- Gives 15 W from a heat pipe to a stream of air leaving through a side wall.
- Datum: the middle of the wall's exhaust slots. These cover 43 mm along the wall and are 13 mm high.
- The pipe, 8 mm wide and flat, lies on top, parallel to the wall. It is straight from -23 to +15 mm and then bends away. It is soldered on.
- A blower with a mouth 48 mm wide and 7.4 mm high faces the slots, centred on them along the wall. The mouth's upper edge is level with the datum.
- Room: 17 mm between blower and wall; 15.7 mm from pipe to floor; from -24.8 to +25.5 mm along the wall, between two posts.
- Air at 40 °C with some dust.
- Needed: 60,000 a year, one in each machine.

Copper sheet of 0.2 mm, stamped and zipped together, packs the most surface into this space and solders to the pipe. There are 35 fins at 1.4 mm pitch, which makes 47.8 mm, the width of the blower's mouth. Each fin is 15 x 15 mm and fits the room both ways.

The flanges at top and bottom set the pitch. They also close the channels above and below, and the upper ones form a flat face for the pipe. The 34 channels have 2 x 34 x 15 x 14.6 mm of wall, about 0.015 m². The blower's mouth faces only their lower half, so only about 0.0075 m² is sure to count. Laminar flow in a 1.2 mm gap gives roughly 85 W/(m² K), so 15 W needs about 24 K between fins and air. Closer fins would add surface, but would clog sooner with dust.

As drawn, the channels' upper half is open above the blower, so some warm air can turn back there into the machine instead of leaving through the slots. A strip of adhesive tape along the whole stack must close this gap, from the fins' upper flanges down to the blower's top.

The part in FreeCAD (millimetres):

```python
"""Fin stack. Zipped fins, stacked along z.

The origin is the middle of the end fin, level with the datum and at +23.8 mm along the wall.
z runs along the wall from there to -24 mm, y points up and x out through the slots.
"""

import FreeCAD as App
import Part
from FreeCAD import Vector

FIN_LONG = 15
FIN_HIGH = 15
FIN_T = 0.2
FIN_PITCH = 1.4
FIN_COUNT = 35

pockets = [
    Part.makeBox(
        2 * FIN_LONG,
        FIN_HIGH - 2 * FIN_T,
        FIN_PITCH - FIN_T,
        Vector(-FIN_LONG, -FIN_HIGH / 2 + FIN_T, i * FIN_PITCH + FIN_T),
    )
    for i in range(FIN_COUNT - 1)
]

result = Part.makeBox(
    FIN_LONG,
    FIN_HIGH,
    (FIN_COUNT - 1) * FIN_PITCH + FIN_T,
    Vector(-FIN_LONG / 2, -FIN_HIGH / 2, 0),
).cut(pockets)

Part.show(result)
```
